Design the pull knob for the lock pin on a bead mill's jar clamp. The user lifts it with two fingers, turns it a quarter and lets go, and the pin must then stay up by 3.5 mm. Turned back, it must drop fully.

It works on a fixed sleeve, 10 mm across. The sleeve's top face is the datum. A V notch crosses that face: 3.7 mm deep, 2.2 mm wide at the floor, 6.5 mm wide at the top, flanks 30 degrees from upright. The pin comes up through the middle. Its M3 thread runs from 3.8 mm below the datum to 4 mm above it when the pin is dropped.

A spring pulls the knob down with 2 N when dropped and 8.6 N at full lift. Hands and cloths with 70% ethanol touch it daily. We build 400 mills a year with two clamps each, so 800 knobs.

The knob needs a key that fits the notch in one position and bridges it in the other. Below the 10 mm body I mill a chisel edge, 3.5 mm deep and 2 mm wide at its tip, with the notch's 30 degree flanks. In line, it drops in with about 0.2 mm of play at each flank. Turned a quarter, it spans the 6.5 mm opening and rests on about 1.7 mm of sleeve at each end, so the parked lift equals the edge's depth.

For the fingers, the body narrows to a 5 mm neck under a head 10.5 mm across and 2.5 mm thick. The head's edges are chamfered 0.5 mm.

An M3 thread runs 8.5 mm up from the tip. The pin fills 7.5 mm of it. No shoulder stops the knob there and the daily quarter turns would work it loose, so medium threadlocker fixes it on the pin. In the neck 1 mm of wall is left around the thread, enough for a pull of 8.6 N. The knob is turned from 303 stainless steel, then milled.

CAD program (OpenSCAD, mm):

```openscad
// Lock knob.

$fn = 96;

PITCH = 0.5;  // M3
LOCK_D = 10;
VEE = 30;
VEE_TIP = 2;
LIFT = 3.5;
GRIP_BODY = 1;
GRIP_CONE = 2;
GRIP_NECK_D = 5;
GRIP_H = 9.5;
GRIP_HEAD_D = 10.5;
GRIP_HEAD = 2.5;
eps = 0.01;

// A threaded hole from z = 0 down: d for depth, and below the thread 3 pitches of core drill; it ends in the drill's point.
module tapped(d, depth) {
    core = d - PITCH;
    end = depth + 3 * PITCH;
    turned([[0, eps], [d / 2, eps], [d / 2, -depth], [core / 2, -depth],
            [core / 2, -end], [0, -end - 0.3 * core]]);
}

// A body of revolution about z, from its [radius, z] corners.
module turned(outline) {
    rotate_extrude() polygon(outline);
}

// The section of the lock's notch and of its chisel edge, tip down on y = 0.
module wedge(tip, height) {
    top = tip / 2 + height * tan(VEE);
    polygon([[-tip / 2, 0], [tip / 2, 0], [top, height], [-top, height]]);
}

GRIP = [
    [LOCK_D / 2, GRIP_BODY],
    [GRIP_NECK_D / 2, GRIP_BODY + GRIP_CONE],
    [GRIP_NECK_D / 2, GRIP_H - GRIP_HEAD],
    [GRIP_HEAD_D / 2 - 0.5, GRIP_H - GRIP_HEAD],
    [GRIP_HEAD_D / 2, GRIP_H - GRIP_HEAD + 0.5],
    [GRIP_HEAD_D / 2, GRIP_H - 0.5],
    [GRIP_HEAD_D / 2 - 0.5, GRIP_H]
];
GRIP_TAP = 8.5;

difference() {
    intersection() {
        turned(concat([[0, -LIFT - eps], [LOCK_D / 2, -LIFT - eps]], GRIP, [[0, GRIP_H]]));

        // chisel edge below z = 0, the full grip above
        rotate([90, 0, 90])
            linear_extrude(height = 2 * LOCK_D, center = true)
                union() {
                    translate([0, -LIFT]) wedge(VEE_TIP, LIFT);
                    translate([-LOCK_D, 0]) square([2 * LOCK_D, GRIP_H + 1]);
                }
    }
    translate([0, 0, -LIFT]) rotate([180, 0, 0]) tapped(3, GRIP_TAP);
}
```
